Each digit of a motorised prosthetic hand needs a short shaft to carry up to 1.5 N m from its worm wheel to two drive discs, one at each side. From the shaft's middle, the wheel's hole reaches 5.15 mm each way; it is 5.02 mm round with two flats 4.02 mm apart. The discs' inner faces lie at ±7.1 mm. Each disc grips the shaft between two dogs, 3.2 mm wide, 1.85 mm long and 4.02 mm apart, and is held by a central M2 countersunk screw, 6 mm long, with its head flush at ±8.4 mm. The torque reverses, and play shows at the fingertip. The parts are greased. With five digits to a hand, 1,000 shafts are needed a year.

Two flats on a 5 mm round drive both the wheel and the discs, so one simple section runs from end to end and needs no keys or pins.

Each disc takes half the torque, 0.75 N m, on flats 3 mm wide and 1.85 mm long. The pressure rises toward their edges: 750 / (1.5 × 1.85 × 1.0) gives about 270 MPa. That rules out soft steel; tempered 42CrMo4 bears it.

The shaft is turned, and its flats are milled and then ground to 4.01 mm, with 0.005 mm allowed below and none above. Flats of 3.98 mm would leave 0.04 mm in the wheel and between the dogs, enough to slip together by hand, but too much for the fingertip: each joint would turn by 2 × 0.02 / 1.5 = 0.027 rad, or 1.5°, and wheel and discs together would give 3°, about 4 mm at a tip 80 mm away. The designers of the wheel and the discs are asked to hold the 4.02 mm of the hole and between the dogs within 0.005 mm either way. The parts then still slip together, with 0.005 to 0.02 mm of play, and at most about 2 mm is left at the tip.

It is 14.2 mm long, so the screws clamp the discs against its ends and not against the finger. A bore for M2 threads runs right through and takes both screws, each with about 4.7 mm of engagement. Chamfers of 0.2 mm lead it into the wheel.

The model, in CadQuery:

```python
"""Knuckle shaft."""

import cadquery as cq

SHAFT_D = 5
SHAFT_FLATS = 4
SHAFT_GROUND = SHAFT_FLATS + 0.01  # across the shaft's ground flats, +0 / -0.005: it slips into the wheel and between the dogs, both 4.02 +/- 0.005, with 0.005 to 0.02 of play
DISC_T = 1.3
FORK_HALF = 8.4
SHAFT_HALF = FORK_HALF - DISC_T

result = (
    cq.Workplane("XY")
    .cylinder(2 * SHAFT_HALF, SHAFT_D / 2)
    .edges("%CIRCLE")
    .chamfer(0.2)
    .faces(">Z")
    .workplane()
    .hole(2)
    .intersect(cq.Workplane("XY").box(SHAFT_D + 1, SHAFT_GROUND, 2 * SHAFT_HALF))
)
```
